- Job: end one lead of a motorcycle alternator in a contact that a regulator's pin plugs into. Two sit side by side in a moulded rubber plug.
- Pin: 4 mm, split and sprung, needing 10 mm of depth. The spring is in the pin.
- Lead: 3 mm² of copper strands, to be joined for good.
- Current: 25.6 A rms continuously, at about 125 °C.
- Neighbour: the second contact, 9 mm away centre to centre, with at least 2.5 mm of rubber between them everywhere.
- Length: up to 18 mm.
- Pushing and pulling the pin must not shift the contact in the rubber.
- Oil that creeps along the strands must not reach the pin.

Background: the plug passes through a crankcase wall, with oil on the lead side. We need 40,000 a year.

The pin brings its own spring, so the socket can be a plain rigid tube. Brass C260 heads well, and 40,000 a year suits cold heading from wire, with tumbling and tinning after it.

The socket has a 4 mm bore, 10 mm deep, with a mouth countersunk to 4.6 mm to guide the pin. Its outside is 5.4 mm, so the wall is 0.7 mm.

At the other end a barrel is crimped hot on the lead. Once crimped, it is a hexagon 3.5 mm across flats on a 2.1 mm core of strands, 5 mm deep. Its smallest brass section is about 7 mm², or 3.6 A/mm².

Both holes are blind. The 2 mm of solid brass between them stops oil from the strands.

A collar of 6.2 mm diameter, 1.2 mm long, keys the socket in the rubber against push and pull. It leaves 9 − 6.2 = 2.8 mm to its neighbour. The whole is 17 mm long.

The model, in CadQuery:

```python
"""Contact socket. A crimped barrel, a solid collar that keys it in the rubber and stops oil along the strands, and the socket."""

import math

import cadquery as cq

MOUTH_D = 4.6
SOCKET_BORE, SOCKET_DEPTH = 4, 10  # for the regulator's split, sprung 4 mm bullet pin
SOCKET_D, SOCKET_L = 5.4, 17
BARREL_AF, BARREL_L, BARREL_DEPTH, STRANDS_D = 3.5, 5.5, 5, 2.1  # as crimped
COLLAR_D, COLLAR_L = 6.2, 1.2

socket = (
    cq.Workplane("XY")
    .polygon(6, BARREL_AF / math.cos(math.pi / 6))
    .extrude(BARREL_L)
    .faces(">Z")
    .workplane()
    .circle(COLLAR_D / 2)
    .extrude(COLLAR_L)
    .faces(">Z")
    .workplane()
    .circle(SOCKET_D / 2)
    .extrude(SOCKET_L - BARREL_L - COLLAR_L)
    .faces("<Z")
    .workplane()
    .hole(STRANDS_D, BARREL_DEPTH)
    .faces(">Z")
    .workplane()
    .cskHole(SOCKET_BORE, MOUTH_D, 90, SOCKET_DEPTH)
)

result = socket
```
